In a freeze dryer's condenser unit, a vacuum gauge head must branch off the pump pipe and stand upright, opening downwards, so that moisture runs out of it. This part joins the two.

Datum: the axis of the vertical pump pipe, at the branch's height.

- Pump pipe: stainless, 12.7 mm outside, 1.2 mm wall, with a 9.6 mm hole through one side at the datum.
- Gauge port: its vertical axis is 50 mm from the datum. Its socket looks down, 9.6 mm bore and 8 mm deep, with the mouth 36 mm above the datum.
- Both joints are permanent and leak-tight under full vacuum.
- Plugging in the gauge's cable pushes with up to 30 N, 129 mm above the datum.
- Water vapour, water and 70% ethanol pass through.
- No low point may hold water.

Quantity: 200 a year.

Both sockets call for a 9.5 mm tube. I use 316 stainless with a 1.2 mm wall, which welds to the pump pipe and leaves a 7.1 mm bore.

One 90° bend does the job: level out from the pump pipe, then straight up to the floor of the port's socket, 44 mm above the datum. Nothing lies below the branch, so the tube cannot form a trap. The 20 mm bend radius leaves straights of about 26 and 24 mm for the bender's clamp and the joints.

The inner end is cut square, 3.5 mm from the pump pipe's axis. At the sides of the hole the pump pipe's outer surface is 4.2 mm from that axis, so the end sits below that surface all round and leaves no gap to weld. At the middle it enters the bore by under 2 mm.

The cable push gives 30 × 129 / 58 mm³ = 67 MPa at the branch, a third of yield.

CAD program (OpenSCAD, mm):

```openscad
// Gauge pipe.

$fn = 96;

GAUGE_ANGLE = -80;  // direction of the level run in the unit, in degrees from x
TEE_Z = 130;  // height of the branch in the unit
TEE_IN = 3.5;  // from the pump pipe's axis to the tube's inner end
GAUGE_REACH = 50;  // from the pump pipe's axis to the gauge port's
GAUGE_Z = 190;  // height in the unit of the port's flange, on which the head stands
OUTLET = [9.5, 1.2, 20];  // diameter, wall, bend radius
KF_L = 24;
KF_SOCKET = 8;
eps = 0.01;

// A bent rod along x, then up z, with its ends lengthened by extra.
module rod(reach, rise, d, radius, extra = 0) {
    translate([-extra, 0, 0])
        rotate([0, 90, 0])
            cylinder(d = d, h = reach - radius + extra + eps);
    translate([reach - radius, 0, radius])
        rotate([90, 0, 0])
            rotate([0, 0, -90])
                rotate_extrude(angle = 90)
                    translate([radius, 0])
                        circle(d = d);
    translate([reach, 0, radius - eps])
        cylinder(d = d, h = rise - radius + extra + eps);
}

// A bent tube with its origin at the start of its run.
module tube(reach, rise, d, wall, radius) {
    difference() {
        rod(reach, rise, d, radius);
        rod(reach, rise, d - 2 * wall, radius, extra = 1);
    }
}

rotate([0, 0, GAUGE_ANGLE])
    tube(GAUGE_REACH - TEE_IN, GAUGE_Z - TEE_Z - (KF_L - KF_SOCKET),
         OUTLET[0], OUTLET[1], OUTLET[2]);
```
